- Keeps a tailstock's sliding centre from turning at all times, and locks it for heavy work.
- Datum: the centre's axis; the screw comes in square to it from the side.
- Barrel: M8 x 1.25 thread from a boss face 23 from the axis down to the bore, 10.3 from it.
- Centre: Ø20.63 ground shank with a keyway 5.8 wide, floor 7 from the axis. It slides 12 mm past the screw.
- Unlocked, the screw must stay in the keyway, touch nothing hard, and not shake round.
- Locked, the centre must resist 300 N along its axis, and the ground shank must stay unmarked.
- Worked with a common spanner; oil and grit.
- 300 a year.

Both jobs fall to a dog point, 5.5 mm across and 4 long. Unlocked, it stands 0.25 mm off the keyway's floor; a fifth of a turn locks it. The thread ends 11 mm from the axis even then, so it never touches the shank.

At 5 N m the screw presses with 5/(0.2 × 0.008) = 3.1 kN. With a friction of 0.1 at the floor and at the bore's far wall, that holds about 620 N. The dog's end, 4.5 mm across inside its chamfer, carries about 195 MPa, so the screw is C45, hardened through to class 10.9.

It is 19 mm long under the head. The 13 mm hexagon therefore stays 3 mm off the boss and can't take the load away from the dog.

A 3 mm hole in the thread's side takes a nylon pellet, which drags in the barrel's thread and holds the slack screw. The blank is turned from hexagon bar and blackened.

The model, in build123d:

```python
"""Lock screw. Origin under the head."""

from math import radians, tan
from build123d import *

BREAK = 0.5  # chamfer of turned edges
LOCK_AF, LOCK_HEAD = 13, 5
LOCK_L = 19
LOCK_THREAD = 8
DOG_D = 5.5
DOG_L = 4
PELLET_L = 3
PELLET_HOLE, PELLET_POINT, PELLET_DOWN = 3, 0.9, 9
UP = (Align.CENTER, Align.CENTER, Align.MIN)
DOWN = (Align.CENTER, Align.CENTER, Align.MAX)
PELLET = Location((LOCK_THREAD / 2, 0, -PELLET_DOWN), (0, 90, 0))


def hexagon(across_flats, height):
    """A hexagon on z = 0 with the corners of its top turned off at 30 degrees."""
    with BuildPart() as head:
        with BuildSketch():
            RegularPolygon(across_flats / 2, 6, major_radius=False)
        extrude(amount=height)
        face = across_flats / 2 - BREAK
        Cone(face + height / tan(radians(30)), face, height, align=UP, mode=Mode.INTERSECT)
    return head.part


with BuildPart() as screw:
    Cylinder(LOCK_THREAD / 2, LOCK_L - DOG_L, align=DOWN)
    chamfer(screw.edges().sort_by(Axis.Z)[0], (LOCK_THREAD - DOG_D) / 2)
    Cylinder(DOG_D / 2, LOCK_L, align=DOWN)
    chamfer(screw.edges().sort_by(Axis.Z)[0], BREAK)
    add(hexagon(LOCK_AF, LOCK_HEAD))
    fillet(screw.edges().filter_by(GeomType.CIRCLE).sort_by_distance((0, 0, 0))[0], BREAK)
    with Locations(PELLET):
        Cylinder(PELLET_HOLE / 2, PELLET_L, align=DOWN, mode=Mode.SUBTRACT)
        with Locations((0, 0, -PELLET_L)):
            Cone(0, PELLET_HOLE / 2, PELLET_POINT, align=DOWN, mode=Mode.SUBTRACT)

result = screw.part
```
